Between a servo's plain 19 mm shaft and a gearbox's pinion sits this part, passing on 20 N m in an emergency stop and running at up to 6,000 rpm. From its motor end, the servo's shaft reaches 34.5 mm in; a clamp collar of 21 mm bore squeezes the first 14 mm and is kept in place by an M3 screw tip at 7 mm; a 24 mm lip seal covers 15.5 to 22.5 mm, and a 25 x 12 mm ball bearing 26.5 to 38.5. The pinion's 12.028 mm shank enters 10 mm deep from the far end, at 46 mm, with a 3 mm cross pin 26 mm long at 42 mm, and pushes 280 N either way, 660 N in that stop, with hardly any end play allowed, all within a 32 mm opening; 3,000 a year.

The motor end must bend and the seal's track must be hard. Tempered 42CrMo4 allows both, with only the track induction hardened. The shaft is turned from bar, with both bores and the journals cut in one chucking, so pinion and servo share an axis.

The sleeve wall is just under 1 mm. One 1.5 mm cut, 15 mm long, slits it on two sides, so the collar can close it on the servo's shaft. A 3.2 mm hole, a quarter turn from the slits, takes the screw tip.

The 19.02 mm bore ends at 35.5 mm, 1 mm beyond the servo's shaft. A 12 mm seat follows for the shank, ground for the press fit.

The bearing is held between a 29 mm shoulder and a retaining ring. The ring's groove leaves 0.5 mm for a gauged shim, which takes out the end play. The shoulder is also long enough to hide the cross pin, and clears the opening by 1.5 mm.

CAD program (OpenSCAD, mm):

```openscad
// Input shaft. Hollow shaft: slit sleeve for the motor, seal track, bearing journal and the sun's seat.
// Origin: motor end. Names in Z_ are levels above the motor's face, which lies 5.5 mm below the origin.

$fn = 96;
eps = 0.01;

MOTOR_PLAY = 0.02;  // the middle of G7
EDGE = 0.5;  // usual chamfer
BREAK = 0.3;  // small chamfer
LEAD_IN = [1.0, 0.4];  // along and across the axis, where a seal or a pressed piece enters
RELIEF_DEEP = 0.3;
Z_CLAMP = 12.5;
INPUT_BEARING = [25, 47, 12];
BEARING_GRIP = 0.01;  // k5 journals
INPUT_JOURNAL_D = INPUT_BEARING[0] + BEARING_GRIP;
IN_SEAL = [24, 35, 7];
// DIN 471 25
SHAFT_RING_T = 1.2;
SHAFT_GROOVE_D = 23.9;
SHAFT_GROOVE_W = 1.3;
SHAFT_GROOVE_LAND = 1.7;
SHIM_T = 0.5;
MOTOR_SHAFT_D = 19;
MOTOR_BORE = MOTOR_SHAFT_D + MOTOR_PLAY;
Z_MOTOR_BORE = 41;  // takes the 19 x 40 shaft end of IEC 60072
SLEEVE_D = 21;
SLEEVE_PLAY = 0.03;
SLIT_W = 1.5;
SLIT_L = 15;
SHAFT_SHOULDER_D = 29;
SHANK_D = 12;
SUN_PIN_D = 3;
SUN_PIN_DOWN = 4;
COLLAR_D = 42;
COLLAR_H = 14;
KEEPER_HOLE_D = 3.2;
Z_SHAFT_TOP = 51.5;
Z_SUN_PIN = Z_SHAFT_TOP - SUN_PIN_DOWN;
Z_INPUT_BEARING = 32;
Z_INPUT_SHOULDER = Z_INPUT_BEARING + INPUT_BEARING[2];
Z_SHAFT_GROOVE = Z_INPUT_BEARING - SHIM_T - SHAFT_RING_T;  // the flank that the retaining ring bears on
Z_JOURNAL = Z_SHAFT_GROOVE - SHAFT_GROOVE_LAND;
Z_SHAFT = Z_CLAMP - COLLAR_H / 2;

sleeve = SLEEVE_D - SLEEVE_PLAY;
track = IN_SEAL[0];
journal = INPUT_JOURNAL_D;
relief = INPUT_BEARING[0] - 2 * RELIEF_DEEP;

// Corners of the half section as [diameter, level].
section = [
    // sleeve
    [MOTOR_BORE, Z_SHAFT + BREAK],
    [MOTOR_BORE + 2 * BREAK, Z_SHAFT],
    [sleeve - 2 * BREAK, Z_SHAFT],
    [sleeve, Z_SHAFT + BREAK],
    [sleeve, Z_SHAFT + COLLAR_H],
    // seal track
    [track - 2 * LEAD_IN[1], Z_SHAFT + COLLAR_H],
    [track, Z_SHAFT + COLLAR_H + LEAD_IN[0]],
    [track, Z_JOURNAL - LEAD_IN[0]],
    // journal with the retaining ring's groove and the relief at the shoulder
    [journal, Z_JOURNAL],
    [journal, Z_SHAFT_GROOVE],
    [SHAFT_GROOVE_D, Z_SHAFT_GROOVE],
    [SHAFT_GROOVE_D, Z_SHAFT_GROOVE + SHAFT_GROOVE_W],
    [journal, Z_SHAFT_GROOVE + SHAFT_GROOVE_W],
    [journal, Z_INPUT_SHOULDER - SHAFT_GROOVE_W],
    [relief, Z_INPUT_SHOULDER - SHAFT_GROOVE_W],
    [relief, Z_INPUT_SHOULDER],
    // shoulder
    [SHAFT_SHOULDER_D - 2 * BREAK, Z_INPUT_SHOULDER],
    [SHAFT_SHOULDER_D, Z_INPUT_SHOULDER + BREAK],
    [SHAFT_SHOULDER_D, Z_SHAFT_TOP - EDGE],
    [SHAFT_SHOULDER_D - 2 * EDGE, Z_SHAFT_TOP],
    // the sun's seat and the motor's bore
    [SHANK_D + 2 * BREAK, Z_SHAFT_TOP],
    [SHANK_D, Z_SHAFT_TOP - BREAK],
    [SHANK_D, Z_MOTOR_BORE],
    [MOTOR_BORE, Z_MOTOR_BORE]
];

module turned() {
    rotate_extrude()
        polygon([for (p = section) [p[0] / 2, p[1] - Z_SHAFT]]);
}

module slit() {
    translate([-COLLAR_D / 2, -SLIT_W / 2, -eps])
        cube([COLLAR_D, SLIT_W, SLIT_L + eps]);
}

module sun_pin_hole() {
    translate([0, 0, Z_SUN_PIN - Z_SHAFT])
        rotate([90, 0, 0])
            cylinder(d = SUN_PIN_D, h = SHAFT_SHOULDER_D + 2, center = true);
}

// takes the tip of the collar's keeper screw
module keeper_hole() {
    translate([0, 0, Z_CLAMP - Z_SHAFT])
        rotate([-90, 0, 0])
            cylinder(d = KEEPER_HOLE_D, h = SLEEVE_D);
}

difference() {
    turned();
    slit();
    sun_pin_hole();
    keeper_hole();
}
```
